Two upright posts hold the high end of a tabletop conveyor kit. Each needs a foot that fixes it to the base plate.

- The post is 7 mm square. Near its lower end, the face that looks outward across the conveyor has a pocket 4.7 mm wide and 5 mm deep, open below, on one post, and an axle hole 2.9 mm wide on the other. The two faces that look along the conveyor are whole. Its lower end must stand 7.8 mm above the plate, which sets the height of the belt.
- The plate is 2.5 mm thick and has 1.6 mm pilot holes for 2 mm tapping screws. Two of them, 7.5 mm to either side of the post's axis along the conveyor, are free for this part. The screw heads are 3.5 mm across.
- Pupils push the post in by hand, without glue, and it must stay in when the conveyor is lifted by its posts: about 0.5 N of pull on each.
- In use it carries less than 1 N downward.
- 100,000 pieces a year, used indoors.

The post must go in by hand and stay in, so only two small ribs in the socket grip. The rest clears the post: it is 7.1 mm across at the floor, opens to 7.2 mm as a guide and ends in a lead-in.

In a plain socket 0.08 mm tighter than the post, it would be too tight to push in by hand. Reckoned as a 7 mm plug in a 10 mm ABS hub (2300 MPa), a straight seat 2.9 mm deep alone would press with 6.7 MPa on 64 mm², which takes about 130 N at a friction of 0.3. Square walls yield more, but a pupil can give only about 30 N. So two pointed upright ribs do the gripping, one in the middle of each wall on the ears' sides, with their tips 6.85 mm apart. The post's lower end is rounded by 0.8 mm, so they are 2.8 mm high to grip over 2 mm. The post flattens each tip to a width of about 0.15 mm; at some 70 MPa that takes about 13 N in all. Post and socket may together scatter by 0.1 mm either way, which makes it 4 to 21 N. On the post with the pocket, the 1.15 mm walls behind the ribs yield a little, so it holds with somewhat less. The holding force is to be tested against the 0.5 N.

The floor lies 7.8 mm up and sets the post's height. Solid plastic under it would sink as it cools, so the base is cored from below and its corners are cut away, leaving a 1.2 mm floor. A single core across the ears would leave two solid blocks beside it, 3.5 mm thick and 5.8 mm wide, and these would still sink. So a second core of the same 3.4 by 7.6 mm and the same height crosses the first, with its length along the ears, and the walls left round the two are 1.1 to 1.4 mm thick.

I mould it in ABS, 15.5 mm high, with walls of about 1.5 mm round the post. Two ears 2.6 mm thick take the screws at 15 mm spacing. Two thin tabs stand out at the top, across the ears. The faces above the ears draft upward and those under the tabs downward, so the mould needs no slides.

The part in CadQuery (millimetres):

```python
"""Post foot."""

import math
import cadquery as cq

HEIGHT = 125
DRAFT, FINE_DRAFT = 1, 0.6
LEAD_IN = 0.3
PILOT_D = 1.6
CLEAR_D = 2.2
PAN_H = 1.4
GRID = 5
STRIP_T = 0.5
PLATE_T = 2.5
BASE_Z = PAN_H + STRIP_T + 0.3  # the plates stand on moulded pips, with all screws clear of the table
DECK_Z = BASE_Z + PLATE_T
DISC_D = 36
BELT_T = 2
POST_W = 7
POST_L = 95
FOOT_W, FOOT_H = 10, 15.5
EAR_SPAN, EAR_L, EAR_W, EAR_T = 3 * GRID, 20, 5.6, 2.6
TAB_L, TAB_W, TAB_T = 21, 5.2, 1.2
WAIST_W, WAIST_H, FOOT_CORE_W, FOOT_CORE_L, ARCH_H = 5.8, 6.6, 3.4, 7.6, 2
TOP_Z = HEIGHT - BELT_T - DISC_D / 2
SOCKET_Z = TOP_Z + GRID / 2 - POST_L - DECK_Z
SOCKET_W = POST_W + 0.1  # clear of the post; in use, weight and load keep the post on the socket's floor
CRUSH_SPAN, CRUSH_W, CRUSH_H = POST_W - 0.15, 0.7, 2.8  # ribs, between their tips; the lowest 0.8 of the post is rounded


def tan(angle):
    return math.tan(math.radians(angle))


STANDING = (True, True, False)

lean = 2 * FOOT_H * tan(FINE_DRAFT)
# The faces over the ears draw upward, those under the tabs downward
foot = (
    cq.Workplane("XY")
    .rect(FOOT_W + lean, FOOT_W)
    .workplane(offset=FOOT_H)
    .rect(FOOT_W, FOOT_W + lean)
    .loft(ruled=True)
)
waist = (
    cq.Workplane("XY")
    .rarray(WAIST_W + FOOT_W, WAIST_W + FOOT_W, 2, 2)
    .rect(FOOT_W, FOOT_W)
    .extrude(WAIST_H, taper=FINE_DRAFT)
)
ears = (
    cq.Workplane("XY")
    .box(EAR_L, EAR_W, EAR_T, centered=STANDING)
    .edges("|Z")
    .fillet(1.5)
    .cut(
        cq.Workplane("XY")
        .pushPoints([(-EAR_SPAN / 2, 0), (EAR_SPAN / 2, 0)])
        .circle(CLEAR_D / 2)
        .extrude(EAR_T)
    )
)
tabs = (
    cq.Workplane("XY", origin=(0, 0, FOOT_H - TAB_T))
    .box(TAB_W, TAB_L, TAB_T, centered=STANDING)
    .edges("|Z")
    .fillet(0.5)
)
pilots = (
    cq.Workplane("XY", origin=(0, 0, FOOT_H))
    .pushPoints([(0, -EAR_SPAN / 2), (0, EAR_SPAN / 2)])
    .circle(PILOT_D / 2)
    .extrude(-LEAD_IN)
)
foot = foot.cut(waist).union(ears).union(tabs).cut(pilots)

# Two crossed cores leave no solid block beside the ears
for length, width in ((FOOT_CORE_W, FOOT_CORE_L), (FOOT_CORE_L, FOOT_CORE_W)):
    foot = foot.cut(cq.Workplane("XY").rect(length, width).extrude(WAIST_H, taper=DRAFT))
foot = foot.cut(cq.Workplane("XY").box(FOOT_CORE_W + 0.2, 2 * FOOT_W, ARCH_H, centered=STANDING))

# The socket: a drafted guide and a lead-in
socket = (
    cq.Workplane("XY", origin=(0, 0, SOCKET_Z))
    .rect(SOCKET_W, SOCKET_W)
    .workplane(offset=FOOT_H - LEAD_IN - SOCKET_Z)
    .rect(SOCKET_W + 0.1, SOCKET_W + 0.1)
    .workplane(offset=LEAD_IN)
    .rect(SOCKET_W + 0.1 + 2 * LEAD_IN, SOCKET_W + 0.1 + 2 * LEAD_IN)
    .loft(ruled=True)
)

# Two ribs grip the post, each the corner of a square bar sunk in the wall; the post flattens their tips
crush_diagonal = CRUSH_W * math.sqrt(2)
crush_x = (CRUSH_SPAN + crush_diagonal) / 2
ribs = (
    cq.Workplane("XY", origin=(0, 0, SOCKET_Z))
    .pushPoints([(-crush_x, 0), (crush_x, 0)])
    .polygon(4, crush_diagonal)
    .extrude(CRUSH_H)
)

result = foot.cut(socket).union(ribs)
```
